A horizontal arm swings 45 degrees each way about this vertical part, which hangs from the arm and turns in two 25 x 52 x 15 bearings. All heights are measured down from the arm's underside. The bearings lie at 14 to 29 mm and 74 to 89 mm; their housing starts at 8 mm, and a circlip above the upper bearing leaves a 45 mm opening. A self-locking KM5 locknut, M25 x 1.5 and 7 mm high, clamps the inner rings, and the 45 mm long sleeve of 25.1 mm bore between them, from below. The arm has a 20 mm centring hole in its 4 mm floor and four 6.6 mm holes on a 56 mm circle. At 107 mm lies a sensor board that reads a 6 x 3 mm disc magnet turning with the arm, 2.5 mm above it. Leaning on the arm gives 118 N m of bending. Dry indoor use, 200 a year.

The magnet decides the material: 303 stainless is practically non-magnetic, so it does not draw the field away from the sensor, and it needs no plating on the bearing seats.

The top is a flange of 70 mm, tapped M6 at four places. At 7 mm thick it clears the housing by 1 mm. A 2.5 mm high pilot centres it in the arm. Below it a 31 mm shoulder passes the circlip and seats the upper inner ring. Bending is greatest at the upper bearing, where the shaft is 25 mm: 118 000 / (π x 25³ / 32) = 77 MPa, well below yield.

At the lower bearing's end follow a relief of 22.6 mm, the M25 x 1.5 thread and a 12 mm end that stops at 104.5 mm, with a 6.1 mm pocket for the magnet. Seats, shoulder and thread are turned in one chucking, so they run true, and the seats are then ground for a light press fit.

CAD program (CadQuery, mm):

```python
"""Pivot shaft.

The solid's Z = 0 is the arm's underside, and Z points up. PIVOT_BEARING_Z, SHAFT_END_Z and ARM_Z are heights above the floor, which lies 215 mm below that underside.
"""

import cadquery as cq

JOURNAL_PRESS = 0.01  # inner rings are pressed on, k5; outer rings slide into H7 seats
PIVOT_BEARING, PIVOT_BEARING_Z = (25, 52, 15), (126, 186)  # 6205-2RS
PIVOT_TOP = PIVOT_BEARING_Z[1] + PIVOT_BEARING[2]
SHAFT_FLANGE_D, SHAFT_FLANGE_T, SHAFT_PCD, SHAFT_PILOT, SHAFT_END_Z = 70, 7, 56, 20, 110.5
SHOULDER_D, SHAFT_RELIEF, MAGNET_SEAT = 31, (22.6, 3), (6.1, 3)
ARM_Z = 237
ARM_H = 44
ARM_FLOOR = ARM_Z - ARM_H / 2
SHAFT_THREAD = (PIVOT_BEARING_Z[0] - ARM_FLOOR - 1, PIVOT_BEARING_Z[0] - ARM_FLOOR - 9)  # M25 x 1.5


def turned(*corners):
    """Half section of a round piece. A corner is (diameter, z) or (diameter, z, chamfer)."""
    points = [cq.Vector(c[0] / 2, c[1]) for c in corners]
    outline = []
    for k, (corner, p) in enumerate(zip(corners, points)):
        beside = (points[k - 1], points[(k + 1) % len(points)])
        outline += [p + (q - p).normalized() * corner[2] for q in beside] if len(corner) > 2 else [p]
    return cq.Workplane("XZ").polyline(outline).close()


d, shoulder, end = PIVOT_BEARING[0], PIVOT_TOP - ARM_FLOOR, SHAFT_END_Z - ARM_FLOOR
(start, tip), (neck, relief), (seat, deep) = SHAFT_THREAD, SHAFT_RELIEF, MAGNET_SEAT
flange = [
    (0, 2.5),
    (SHAFT_PILOT - 0.05, 2.5, 0.5),
    (SHAFT_PILOT - 0.05, 0),
    (SHAFT_FLANGE_D, 0, 0.5),
    (SHAFT_FLANGE_D, -SHAFT_FLANGE_T, 0.5),
    (SHOULDER_D, -SHAFT_FLANGE_T),
    (SHOULDER_D, shoulder, 0.5),
]
thread = [(d + JOURNAL_PRESS, start + relief), (neck, start + relief), (neck, start), (d, start), (d, tip, 1)]
magnet_end = [(12, tip), (12, end, 0.5), (seat, end), (seat, end + deep), (0, end + deep)]  # the sensor's magnet sits in the end

shaft = (
    turned(*flange, (d + JOURNAL_PRESS, shoulder), *thread, *magnet_end)
    .revolve(360, (0, 0), (0, 1))
    .copyWorkplane(cq.Workplane("XY"))
    .polarArray(SHAFT_PCD / 2, 45, 360, 4)
    .hole(6)  # M6
)

result = shaft
```
